- Needed: 1,500 a year, one per machine, to carry the idler of a small toothed-belt drive on one side of a sheet wall.
- Datum: the wall's face.
- Wall: 3 mm thick, with a slot for an M3 screw. The axle is shifted along it to tension the belt, then clamped by an M3 x 8 screw from behind.
- Idler: bought, with ball bearings; bore 5 mm, 9 mm wide, its middle 10.5 mm from the wall.
- Retention: a standard E-clip for a 4 mm groove, 0.7 mm thick.
- Load: at worst 41 N in each belt run, 82 N together, at the idler's middle.
- Occasional splashes of buffer.

The axle is a cantilever that must clamp firmly and run true, so it is turned in one piece from stainless 303.

A 10 mm foot, 5.5 mm long, gives a broad seat on the slotted wall. A 6.4 mm step brings the idler to exactly 6 mm from the wall and touches only the bearing's inner ring. The journal measures 4.96 mm for the 5 mm bore. The clip's groove runs from 15.2 to 15.95 mm; with the clip against its outer side, the idler has 0.25 mm of end play.

The screw reaches 5 mm into an M3 thread 6 mm deep. The drilled hole ends at 7.5 mm, just inside the journal, so the journal's root is hollow. There the belt's 82 N acts on a 4.5 mm lever: 82 x 4.5 / 11.2 mm³ = 33 MPa, far below the steel's yield.

A chamfered end helps the idler on.

The model, in CadQuery:

```python
"""Idler axle."""

import cadquery as cq

THREAD_PITCH = {3: 0.5, 4: 0.7, 6: 1}
AXLE = [(0, 0), (5, 0), (5, 5.5), (3.2, 5.5), (3.2, 6), (2.48, 6), (2.48, 15.2), (2, 15.2), (2, 15.95), (2.48, 15.95), (2.48, 16.9), (2.18, 17.2), (0, 17.2)]

# Tapped bore in the foot
d, depth, tap = 3, 7.5, 6

axle = cq.Workplane("XZ").polyline(AXLE).close().revolve(360, (0, 0), (0, 1))
tap_drill = cq.Workplane("XY").circle((d - THREAD_PITCH[d]) / 2).extrude(depth)
thread = cq.Workplane("XY").circle(d / 2).extrude(tap)

result = axle.cut(tap_drill).cut(thread)
```
